This shaft brings the gearbox's torque to the hub that turns a conveyor roller's tube: 2.9 N m at starting, both ways, at 198 rpm. Zero is the output carrier's face toward the motor; the hub lies on the positive side.

- Sun carrier: 5 mm bore, from -20.3 to -0.15 mm. It needs support and turns 570 rpm faster than the shaft.
- Washer, 5 × 10 × 0.5 mm: 0 to 0.5 mm.
- Output carrier: hexagonal socket 12.00 mm across flats, 0 to 12.5 mm.
- Two 6902 bearings, 15 mm bore, inner rings 19.2 mm across: 12.5 to 26.5 mm, to be held endwise against the carrier. The opening behind them is 24.5 mm.
- Hub: splined bore, 17 teeth, module 0.8, 25°, 15.1 mm over its tooth spaces, 32.9 to 53.9 mm. It is entered by hand, unseen, and must slide as the casing warms.

Greased for life; 100,000 a year.

Five neighbours sit along one axis, so the shaft is turned from C45 bar, which can also be hardened where it rubs.

The pilot is 4.95 mm across and reaches 13.9 mm into the sun carrier. It is hardened and ground because the carrier spins on it.

The hexagon, 12.01 mm, presses lightly into the output carrier. Its corners are turned down to 13.4 mm, so only the flats bear and the socket's corners are not wedged.

Next comes the 15.005 mm bearing seat, ground, and a collar 18.5 mm across. The collar traps the bearings against the carrier and touches only their inner rings.

The spline is hobbed. Before it the shaft drops to 11.4 mm, below the tooth roots, so the hob can run out. This neck is the weakest section under full torque: 16 × 2,900 / (π × 11.4³) = 10 MPa. The teeth are slightly thin, to slide in the hub, and engage over 14.9 mm. A 1.5 mm chamfer on the end helps them find their spaces.

The model, in build123d:

```python
"""Output shaft."""

from math import acos, cos, pi, radians, sin, tan
from build123d import *

PRESS, BEARING_PRESS, SLIP, PLAY = 0.04, 0.005, 0.05, 0.3
EDGE = 0.5
MAIN_BORE = 15
MAIN_W = 7
PAIR = 2 * MAIN_W
FIRST_PIN_L = 16
SECOND_PIN_L = 20
THRUST_T = 1.5
SHIM_T = 0.5
DRIVE_HEX = 12
STATOR_AT = 77
STACK = 50
FRONT_L = 16
PRESSURE_ANGLE = 25
FIRST_W, SECOND_W, END_PLAY = 8, 10, 0.15
PIN_SHORT = 0.5  # pressed flush with a carrier's back, the pins end inside their planets
CARRIER_T, OUTPUT_T = FIRST_PIN_L - FIRST_W + PIN_SHORT, SECOND_PIN_L - SECOND_W + PIN_SHORT
CARRIER_L = OUTPUT_T + 2
CARRIER_HEX, CARRIER_CORNERS = DRIVE_HEX + PRESS / 4, 13.4  # only the shaft's flats bear in the socket
ABUTMENT_D, ABUTMENT_L = 18.5, 1.5  # the carrier's boss and the shaft's collar, either side of the output bearings
PILOT_D, PILOT_L = 5, 14
SPLINE_MODULE = 0.8
SPLINE = 17
SPLINE_D = 14.9
SPLINE_L = 16
SPLINE_LEAD = 1.5
NECK_D, NECK_L = 11.4, 11
RING_AT = STATOR_AT + STACK + FRONT_L
FIRST_AT = RING_AT + THRUST_T + END_PLAY
CARRIER_AT = FIRST_AT + FIRST_W + END_PLAY
SECOND_AT = CARRIER_AT + CARRIER_T + THRUST_T + END_PLAY
OUTPUT_AT = SECOND_AT + SECOND_W + END_PLAY
JOURNAL_AT = OUTPUT_AT + CARRIER_L
NECK_AT = JOURNAL_AT + PAIR
SPLINE_AT = NECK_AT + ABUTMENT_L + NECK_L
OUTPUT_L = SPLINE_AT + SPLINE_L - OUTPUT_AT


def polar(radius, angle):
    return radius * cos(angle), radius * sin(angle)


def half_section(*points):
    """A profile of (radius, z) points, to revolve."""
    with BuildSketch(Plane.XZ) as profile:
        with BuildLine():
            Polyline(*points, close=True)
        make_face()
    return profile.sketch


def hexagon(across, z=0, spin=0):
    with BuildSketch(Plane.XY.offset(z)) as outline:
        RegularPolygon(across / 2, 6, major_radius=False, rotation=spin)
    return outline.sketch


def involute(module, teeth, root, tip, thicker, z=0):
    """Teeth between two radii, the first on +x."""
    pitch, pressure = module * teeth / 2, radians(PRESSURE_ANGLE)
    foot = root + module / 5
    flank = []
    for radius in (foot + (tip - foot) * step / 5 for step in range(6)):
        roll = acos(min(1, pitch * cos(pressure) / radius))
        flank.append((radius, (pi * module / 2 + thicker) / (2 * pitch) + tan(pressure) - pressure - tan(roll) + roll))
    with BuildLine() as tooth:
        rise = Spline(*[polar(radius, -half) for radius, half in flank])
        fall = Spline(*[polar(radius, half) for radius, half in reversed(flank)])
        ThreePointArc(rise @ 1, (tip, 0), fall @ 0)
        ThreePointArc(fall @ 1, polar(root, pi / teeth), polar(foot, 2 * pi / teeth - flank[0][1]))
    with BuildSketch(Plane.XY.offset(z)) as outline:
        make_face([edge.rotate(Axis.Z, 360 * i / teeth) for i in range(teeth) for edge in tooth.edges()])
    return outline.sketch


pilot, seat, corner, tip = (PILOT_D - SLIP) / 2, (MAIN_BORE + BEARING_PRESS) / 2, CARRIER_CORNERS / 2, SPLINE_D / 2
collar, spline = NECK_AT - OUTPUT_AT, SPLINE_AT - OUTPUT_AT
with BuildPart() as shaft:
    extrude(hexagon(CARRIER_HEX, -PILOT_L), PILOT_L + CARRIER_L)
    with BuildSketch(Plane.XY.offset(CARRIER_L)):
        Circle(MAIN_BORE)
    extrude(amount=spline - CARRIER_L)
    extrude(involute(SPLINE_MODULE, SPLINE, SPLINE_MODULE * (SPLINE / 2 - 1.25), SPLINE_MODULE * (SPLINE / 2 + 1), -SLIP, spline), SPLINE_L)
    revolve(half_section(
        (0, -PILOT_L), (pilot - EDGE, -PILOT_L), (pilot, EDGE - PILOT_L), (pilot, SHIM_T), (corner - 1, SHIM_T), (corner, SHIM_T + 1),
        (corner, CARRIER_L), (seat - PLAY, CARRIER_L), (seat, CARRIER_L + EDGE), (seat, collar),
        (ABUTMENT_D / 2, collar), (ABUTMENT_D / 2, collar + ABUTMENT_L), (NECK_D / 2, collar + ABUTMENT_L), (NECK_D / 2, spline),
        (tip, spline), (tip, OUTPUT_L - SPLINE_LEAD), (tip - SPLINE_LEAD, OUTPUT_L), (0, OUTPUT_L)), Axis.Z, mode=Mode.INTERSECT)

result = shaft.part
```
